An upright oil damper stops a breaker's opening stroke, and it needs a base on the frame's 4 mm floor sheet.

Datum is the damper's axis at the floor's upper face. The damper's pot is mild steel, 32 mm in diameter, with its shoulder 6 mm above the floor. Below the shoulder a 20 mm spigot reaches down another 3 mm. The floor has two M4 threads, 22.5 mm either side of the axis along the main shaft's direction. A partition stands 32 mm from the axis on one of those sides.

Each opening drives the pot down with an estimated 4.2 kN; upward there is only a light knock, as the return spring inside the pot brings the piston back against the pot's plug. The damper must come out for service. Dry indoor air with some oil about. 2,000 a year.

Nearly all the force goes straight down, so a flat plate that spreads it is enough. The foot is laser-cut from 6 mm S235, which welds well to the pot.

It measures 40 x 62 mm, with corners rounded to 6 mm, and stays 1 mm clear of the partition. The pot's shoulder bears on the plate round a 20.3 mm hole: 4.2 kN over about 480 mm² is 9 MPa, and the plate passes it to the floor at about 2 MPa. The spigot fills only the upper half of the hole. The 3 mm left below take a weld made from underneath, so it stays inside the plate and the foot stands flat.

Two 4.5 mm holes, 45 mm apart, take M4 screws. These only locate the damper and hold it down against the returning piston's knock, and a 9 mm washer still clears the pot by 2 mm.

The part in FreeCAD (millimetres):

```python
"""Damper foot."""

import FreeCAD as App
import Part
from FreeCAD import Vector

SIDES = (-1, 1)
WALL = 6
DAMPER_SCREW_Y = 22.5
POT_SPIGOT = 20
CLEAR = {3: 3.4, 4: 4.5, 5: 5.5, 6: 6.6, 8: 9, 10: 11, 12: 13.5}


def make_damper_foot():
    foot = Part.makeBox(40, 62, WALL, Vector(-20, -31, 0))
    corners = [
        e
        for e in foot.Edges
        if e.BoundBox.ZLength > WALL / 2
    ]
    foot = foot.makeFillet(6, corners)
    holes = [Part.makeCylinder(POT_SPIGOT / 2 + 0.15, WALL + 2, Vector(0, 0, -1))]
    for s in SIDES:
        holes.append(
            Part.makeCylinder(CLEAR[4] / 2, WALL + 2, Vector(0, s * DAMPER_SCREW_Y, -1))
        )
    return foot.cut(holes)


result = make_damper_foot()
Part.show(result)
```
